- Holds motor, gears and rotor shaft of one small propeller drive in line with each other.
- Datum: rotor axis at the lower edge of the surrounding arm; x outwards, z up, mm.
- Motor: can 8.5 x 20, lying along x at z 6.25, front face at x −9.4; it sheds about 1.1 W. Its pinion, 5.8 across, reaches x −5.4, and its shaft x −4.4.
- Two bushes, 4 outside and 2 long, on the rotor axis at z 2–4 and 7.2–9.2. The shaft's head, 3.4 across, turns below the lower one.
- Crown wheel 16 across, z 9.25–10.15; its teeth, outside radius 7, reach down to z 8.4.
- A cap 1 thick sits at z 10.5, with three lugs 3 wide and 1.2 deep at 0°, 90° and 270°, between radius 8.25 and 8.95. Its edge is cut straight at x −7.4, to clear the motor's seat.
- Arm: round room of radius 9.3, where four ribs grip this part and a ledge at z 11.5 stops the cap, then a channel 10.3 wide at the motor's axis, with vents above and below the motor; a cover presses upwards from z 1.0 on the rotor axis.
- Rotor torque up to 4 mN m; grass and dust.
- 1,200,000 a year.

Gear teeth of module 0.4 forgive little, so motor and shaft are located by one piece. It is moulded in PA6, which is tough enough for press fits in thin walls and stands the warm motor better than ABS.

A drum of 9.15 mm radius with 0.9 mm walls surrounds the wheel and leaves 0.23 mm round its rim. In its middle a 6 mm tower holds the two bushes, with a shoulder between them. The tower reaches down to z 0.97, so the cover presses on it and clamps the whole drive.

The motor lies in a sleeve 10.1 mm across. Motor and bush seats each have three crush ribs that bite 0.09 mm, so they grip even if the moulding's shrinkage varies. Windows above and below bare the can for cooling.

The mould parts at the motor's axis, and one side core forms the way for motor and pinion. Three notches in the rim take the cap's lugs.

The part in CadQuery (millimetres):

```python
"""Gear carrier."""

import math
import cadquery as cq

DRAFT = 1.0
CORE_DRAFT = 0.75
ARM_H = 12.5
ARM_WALL = 1.0
POD_R = 10.5
MOTOR_D = 8.5
MOTOR_X, MOTOR_Z = -9.4, 6.25
WHEEL_Z = 9.25
END_FLOAT = 0.1
BUSH_D, BUSH_L = 4, 2
BUSH_Z = (2, WHEEL_Z - END_FLOAT / 2 - BUSH_L)
SHAFT_D = 2
CARRIER_R, CARRIER_WALL, CARRIER_LOW, CARRIER_HIGH = 9.15, 0.9, 2.3, 10.5
TOWER_D, TOWER_LOW, TOWER_HIGH = 6, ARM_WALL - 0.03, 9.1  # the cover presses the tower, and so the cap against the arm's ledge
SLEEVE_D, SLEEVE_FROM, SLEEVE_TO, PINION_WAY = 10.1, -7.5, -26.4, 6.2
SLEEVE_WINDOW, SLEEVE_WINDOW_W = (-24.2, -11.6), 6.4  # bares the motor under the arm's vents
CAP_LUG_ANGLES, CAP_LUG_W, CAP_LUG_H = (0, 90, 270), 3, 1.2
PRESS, CRUSH, GLUE_GAP = 0.04, 0.09, 0.1  # tight on the diameter, a crush rib's bite, play of the cap's lugs in their notches


def tan(degrees):
    return math.tan(math.radians(degrees))


def block(x0, x1, y0, y1, z0, z1, draft):
    """A block with its full outline at z0, narrowing toward z1."""
    plane = cq.Plane(((x0 + x1) / 2, (y0 + y1) / 2, z0), (1, 0, 0), (0, 0, z1 - z0))
    return cq.Workplane(plane).rect(x1 - x0, y1 - y0).extrude(abs(z1 - z0), taper=draft)


def post(d, z0, z1):
    """A round post or core pin, d across at z1 and growing toward z0."""
    h = abs(z1 - z0)
    return cq.Solid.makeCone(d / 2 + h * tan(CORE_DRAFT), d / 2, h, cq.Vector(0, 0, z0), cq.Vector(0, 0, z1 - z0))


def ribbed_seat(plane, d, length):
    """A tight bore with three crush ribs, which grip however the moulding shrinks."""
    ribs = cq.Workplane(plane).polarArray(d / 2 - CRUSH + 0.5, 60, 360, 3).circle(0.5).extrude(length)
    return cq.Workplane(plane).circle((d - PRESS) / 2).extrude(length).cut(ribs)


def motor_way():
    """The room for motor and pinion in the carrier."""
    start = (MOTOR_X, 0, MOTOR_Z)
    pinion = cq.Workplane("YZ", origin=start).circle(PINION_WAY / 2).extrude(2.4)
    return ribbed_seat(cq.Plane(start, (0, 0, -1), (-1, 0, 0)), MOTOR_D, 40).union(pinion)


def carrier_room():
    return post(2 * (CARRIER_R - CARRIER_WALL) - 0.2, ARM_H, CARRIER_LOW + CARRIER_WALL)


def cap_lugs(r, play=0, z=0):
    """Lugs under the cap, or their notches in the carrier's rim."""
    width = CAP_LUG_W + play
    lug = block(CARRIER_R - CARRIER_WALL - 3 * play, r, -width / 2, width / 2, z + 0.3, z - CAP_LUG_H - play, DRAFT)
    return [lug.rotate((0, 0, 0), (0, 0, 1), angle) for angle in CAP_LUG_ANGLES]


carrier = cq.Workplane("YZ", origin=(SLEEVE_FROM, 0, MOTOR_Z)).circle(SLEEVE_D / 2).extrude(SLEEVE_TO - SLEEVE_FROM)
for z in (CARRIER_LOW, CARRIER_HIGH):
    carrier = carrier.union(post(2 * (CARRIER_R - abs(z - MOTOR_Z) * tan(CORE_DRAFT)), MOTOR_Z, z))
carrier = carrier.cut(carrier_room()).cut(motor_way())
for z in (TOWER_LOW, TOWER_HIGH):
    carrier = carrier.union(post(TOWER_D, CARRIER_LOW + 0.5, z))

# seats of the two bushes, with a shoulder between them
carrier = (
    carrier
    .cut(ribbed_seat(cq.Plane((0, 0, 0), (1, 0, 0), (0, 0, 1)), BUSH_D, BUSH_Z[0] + BUSH_L))
    .cut(ribbed_seat(cq.Plane((0, 0, BUSH_Z[1]), (1, 0, 0), (0, 0, 1)), BUSH_D, 2 * BUSH_L))
    .cut(cq.Workplane("XY").circle((SHAFT_D + 0.8) / 2).extrude(ARM_H))
)

for z in (0, ARM_H):
    carrier = carrier.cut(block(*SLEEVE_WINDOW, -SLEEVE_WINDOW_W / 2, SLEEVE_WINDOW_W / 2, z, MOTOR_Z, CORE_DRAFT))
for notch in cap_lugs(POD_R, GLUE_GAP, CARRIER_HIGH):
    carrier = carrier.cut(notch)

result = carrier
```
